Each syringe pump has its drive inside a case and its syringe outside. This upright plate is the wall between them and carries both.

Heights are from the shelf it stands on. Depths are from a centre plane 90 mm in front of the backplate.

- **Drive stage, inside:** four M5 screws at ±23 mm, heights 25 and 193.
- **Syringe holder, outside:** two M5 screws at ±24 mm, height 214. The syringe's axis is 28 mm off the plate.
- **Pusher between them:** 30 mm wide and 30 mm high, passing through the plate; over its stroke it sweeps heights 43 to 175.
- **Cover:** 1.5 mm sheet, bent with 1.5 mm inside radius; its outside is 75 mm in front of the centre plane and 320 mm high. Two M4 screws hold it to the plate's front edge, at heights 12 and 305, 6 mm in from the plate's outer face.
- **Shelf:** one M6 screw from below, on the centre plane, 6 mm in from the plate's outer face.

The drive is rated at 800 N, all of which can pass from holder to stage through the plate. The syringe must stay parallel to the drive's screw. Ink and solvent may splash. Please plan for 24 a year.

Stage and syringe stay parallel only if the two faces they lie on are parallel. The plate is therefore milled on both sides, from 6061, and anodised.

- **Size:** 162.5 x 318.5 mm. It fills the case inside the cover's sheet and ends 1 mm short of the backplate. A 1.5 mm chamfer on the top front corner clears the cover's bend.
- **Thickness:** 12 mm. An M6 thread in the lower edge, for the shelf's screw, still has 3 mm of metal on each side. The front edge takes two M4 for the cover.
- **Slot:** 32 x 144 mm, which leaves the pusher 1 mm at each side and 6 mm at each end of its stroke.
- **Strength:** the syringe pulls 28 + 6 = 34 mm off the plate's middle. Beside the slot 130.5 mm of width remain, so 800 x 34 / (130.5 x 12² / 6) = 9 N/mm² at most.
- **Threads:** six M5 go right through, four for the stage and two for the holder.

CAD program (build123d, mm):

```python
"""Pump face plate. Milled on both faces: the stage lies on one, and the syringe's holder on the other.

The holder's face is at x = 0, the stage's at x = -12. z is the height from the shelf; y runs toward the backplate, with the centre plane at y = 375.
"""

from build123d import *

WALL = 465
COVER_T = 1.5
PUMP_H = 320
PUMP_FRONT = 300
PUMP_REAR = WALL - 1
PUMP_SIDE_T = 12
PUMP_Y = PUMP_FRONT + 75
PUMP_FOOT_SCREW = [(-PUMP_SIDE_T / 2, PUMP_Y)]
PUMP_COVER_SCREWS = [(-PUMP_SIDE_T / 2, z) for z in (12, PUMP_H - 15)]  # into the front edge
STROKE = 102
PUSHER_Z, FILLED = 165, 10
HOLDER_Z = 205
HOLDER_T = 18
PUSHER_SLOT = (PUMP_Y - 16, PUMP_Y + 16, PUSHER_Z + FILLED - STROKE - 36, PUSHER_Z + FILLED + 6, 4)
STAGE_SCREWS = [(PUMP_Y + y, z) for y in (-23, 23) for z in (25, 193)]
HOLDER_SCREWS = [(PUMP_Y + y, HOLDER_Z + HOLDER_T / 2) for y in (-24, 24)]
X, Y, Z = Vector(1, 0, 0), Vector(0, 1, 0), Vector(0, 0, 1)
CUT = Mode.SUBTRACT


def rect(u0, u1, v0, v1, radius=0):
    with BuildSketch(mode=Mode.PRIVATE) as sketch:
        with Locations(((u0 + u1) / 2, (v0 + v1) / 2)):
            if radius:
                RectangleRounded(abs(u1 - u0), abs(v1 - v0), radius)
            else:
                Rectangle(abs(u1 - u0), abs(v1 - v0))
    return sketch.sketch


def discs(spots, d):
    with BuildSketch(mode=Mode.PRIVATE) as sketch:
        with Locations(*spots):
            Circle(d / 2)
    return sketch.sketch


def outline(corners):
    """A polygon through (u, v), or (u, v, radius) where the corner is round."""
    points = [corner[:2] for corner in corners]
    if sum(a[0] * b[1] - a[1] * b[0] for a, b in zip(points, points[1:] + points[:1])) < 0:
        points.reverse()
    with BuildSketch(mode=Mode.PRIVATE) as sketch:
        Polygon(*points, align=None)
        for u, v, radius in (corner for corner in corners if len(corner) == 3):
            fillet(sketch.vertices().sort_by_distance((u, v, 0))[0], radius)
    return sketch.sketch


def across(axis):
    return Plane.YZ if axis == X else Plane.XZ if axis == Y else Plane.XY


def prism(axis, sketch, start, end, mode=Mode.ADD):
    """Extrudes a sketch along an axis."""
    extrude(sketch.moved(Pos(axis * min(start, end)) * across(axis).location), abs(end - start), dir=axis, mode=mode)


def holes(axis, spots, d, start, end):
    prism(axis, discs(spots, d), start, end, CUT)


front, rear, top = PUMP_FRONT + COVER_T, PUMP_REAR, PUMP_H - COVER_T
with BuildPart() as plate:
    prism(X, outline([(front, 0), (rear, 0), (rear, top), (front + COVER_T, top), (front, top - COVER_T)]), -PUMP_SIDE_T, 0)
    holes(Z, PUMP_FOOT_SCREW, 6, 0, 18)
    holes(Y, PUMP_COVER_SCREWS, 4, front, front + 12)
    prism(X, rect(*PUSHER_SLOT), -PUMP_SIDE_T, 0, CUT)
    holes(X, STAGE_SCREWS + HOLDER_SCREWS, 5, -PUMP_SIDE_T, 0)

result = plate.part
```
